- One of two passive rollers that carry the tail of a robot vacuum over hard floors.
- Datum: roller centre; x along its axis, which is fixed 15 mm above the floor.
- Pin: steel, 3 mm thick, 36 long, held at both ends and not turning.
- Pocket: round in plan and domed above, both 16.4 mm in radius about the roller's centre, and cut flat to a width of 19.6. So 8 mm from the middle, only 14.3 mm of radius is left. Beside that, a channel 31 mm long in all and 8.2 wide round the pin.
- Load: up to 4 N with a full dirt container, plus parcel drops.
- Speed: up to 160 rpm, both ways. The robot also turns on the spot, so the roller is dragged sideways at times.
- Dust and hair get in; nobody will oil it.
- 100,000 a year.

The roller runs dry on steel for life under 4 N. Polypropylene does that cheaply: even if only the middle 5 mm of the bore bears, the pressure is 4/(3 x 5) = 0.27 MPa.

The sleeve is longer than the 16 mm tread. It fits the pocket's 31 mm channel with 0.5 mm at each end, so it guides the roller sideways and the tread never rubs on the pocket.

The tread is 30 mm across and crowned, with rounded edges, so it slides sideways without an edge digging in. The crown also makes it fit the pocket: 8 mm from the middle the tread has at most 15 - 1.7 = 13.3 mm of radius, and the pocket 14.3. A 1.8 mm web joins it to the sleeve, which saves a solid core. The tread itself is still 3.8 mm thick in the middle and fills through that web, which sets while about half of the tread is still molten. That half then shrinks unfed, by up to 15% in volume, so the tread will sink there by up to 0.5 x 0.15 x 3.8 = 0.3 mm, all round, which does no harm on a crown 1.7 mm high.

It is injection moulded, parted on the crown. The bore widens from 3.2 mm in the middle to 3.5 at its ends, so a core pin draws from each side. The gate is on the web, which touches nothing; that leaves the tread smooth, and also the sleeve's ends, which rub on the channel.

The part in build123d (millimetres):

```python
"""Roller, centred on the origin; its axis is z here, and x in the brief."""

from functools import cache
from build123d import *

ROLLER_D = 30
ROLLER_W = 16
SLEEVE_D = 6.5
SLEEVE_L = 30


@cache
def make_roller():
    r, half, sleeve, end = ROLLER_D / 2, ROLLER_W / 2, SLEEVE_D / 2, SLEEVE_L / 2
    with BuildPart() as roller:
        with BuildSketch(Plane.XZ) as profile:
            with BuildLine():
                Polyline((r - 1.7, half), (r - 3.6, half), (r - 3.8, 0.9), (sleeve + 0.15, 0.9), (sleeve, end), (1.75, end), (1.6, 0))
                mirror(about=Plane.XZ)
                ThreePointArc((r - 1.7, half), (r, 0), (r - 1.7, -half))
            make_face()
            fillet([v for v in profile.vertices() if abs(v.X - r + 1.7) < 0.01], 1)
        revolve(axis=Axis.Z)
    return roller.part


result = make_roller()
```
